This is the floor of a driverless forklift's welded chassis, used indoors; 150 are needed a year. With x forward and y across from the mast's centre, the drive unit turns about (-1,300, 0) and is fitted from below, sweeping 336 mm diameter, while the mast's foot swings back to x = -209 within y = ±330. Side walls stand on the floor out to y = ±425, the front legs' beams end at x = -110, and leg plates 20 thick stand outside the walls from x = -1,322 to -745, then drop past the floor's edge. About 1,150 kg of ballast is held by M20 studs screwed in at (-772, ±150) and (-772, ±350), and by M20 bolts from below at (-560, ±214), (-340, ±214), (-1,450, ±180), (-1,155, ±180), (-1,340, ±345) and (-1,180, ±345). M10 bumper bolts screw in at (-1,562, ±178), (-1,362, ±470) and (-790, ±480); M10 bolts pass through at (-315, 0) and (-260, 0).

Much of the chassis is welded or bolted to this piece, so it is one flat plate of S235, which welds well, with its outline and holes cut in one go. At 20 mm thick it gives the M20 studs one diameter of thread and the M10 bumper bolts two. These threads are cut after welding.

The drive well is 370 mm across, which leaves 17 mm all round as the unit comes up. The front edge stops at x = -240, 31 mm behind the mast's foot at its rearmost. Two arms outside y = ±345 run on to x = -110 under the legs' beams.

The sides widen to ±445 where the leg plates stand on them and narrow to ±425 where those drop past. Only short ears reach ±498 for the outer bumper bolts, and a tongue at the rear takes the other two. Ballast bolts pass through 22 mm holes, which leave 2 mm for placing heavy slabs.

The part in CadQuery (millimetres):

```python
"""Base plate."""

import cadquery as cq

SIDES = (-1, 1)
CLEAR = {3: 3.4, 4: 4.5, 5: 5.5, 6: 6.6, 8: 9, 10: 11, 12: 13.5, 16: 17.5, 20: 22}
BASE_T = 20
BASE_FRONT = -240
HALF = 425
REAR_X = -1526.5
LEG_T = 20
LEG_REAR = -1322
LEG_FRONT = -110
LEG_STEP = -745
CHEEK_Y = 345
SLAB_STUDS = [(-772, s * y) for y in (150, 350) for s in SIDES]
CRESCENT_BOLTS = [(-1450, 180), (-1155, 180)]
BAY_Y = (90, 338)
BAY_BOLTS = (-560, -340)
BAY_MID = sum(BAY_Y) / 2
POCKET_Y = 295
POCKET_T = 100
POCKET_BOLTS = (-1340, -1180)
POCKET_MID = POCKET_Y + POCKET_T / 2
DRIVE_X = -1300
WELL_D = 370
KEEL_BOLTS = [(-315, 0), (-260, 0)]
BUMPER_HALF = 528
BUMPER_BOLTS = [(x, s * y) for x, y in ((-1562, 178), (-1362, 470), (-790, 480)) for s in SIDES]


def both(*corners):
    """The corners of one half, then those of the mirrored half."""
    return [*corners, *[(x, -y) for x, y in reversed(corners)]]


BAY_BOLT_POINTS = [(x, s * BAY_MID) for s in SIDES for x in BAY_BOLTS]
CRESCENT_BOLT_POINTS = [(x, s * y) for s in SIDES for x, y in CRESCENT_BOLTS]
POCKET_BOLT_POINTS = [(x, s * POCKET_MID) for s in SIDES for x in POCKET_BOLTS]


def make_base_plate():
    ledge, ear = HALF + LEG_T, BUMPER_HALF - 30
    corners = both(
        (BASE_FRONT, CHEEK_Y),
        (LEG_FRONT, CHEEK_Y),
        (LEG_FRONT, HALF),
        (LEG_STEP, HALF),
        (LEG_STEP, ear),
        (-835, ear),
        (-835, ledge),
        (LEG_REAR - 10, ledge),
        (LEG_REAR - 10, ear),
        (-1392, ear),
        (-1392, HALF),
        (REAR_X - 5, 300),
        (REAR_X - 5, 220),
        (REAR_X - 62, 220),
    )
    plate = cq.Workplane("XY").polyline(corners).close().extrude(BASE_T)

    # rear shoulders, then the ears and the rear tongue
    plate = plate.edges("|Z").filter(lambda e: abs(abs(e.Center().y) - 300) < 0.1).fillet(60)
    plate = plate.edges("|Z and (>Y or <Y or <X)").fillet(10)

    # A hole at a thread's major diameter is tapped.
    for d, points in (
        (WELL_D, [(DRIVE_X, 0)]),
        (10, BUMPER_BOLTS),
        (20, SLAB_STUDS),
        (CLEAR[20], BAY_BOLT_POINTS + CRESCENT_BOLT_POINTS + POCKET_BOLT_POINTS),
        (CLEAR[10], KEEL_BOLTS),
    ):
        holes = cq.Workplane("XY").pushPoints(points).circle(d / 2).extrude(BASE_T)
        plate = plate.cut(holes)
    return plate


result = make_base_plate()
```
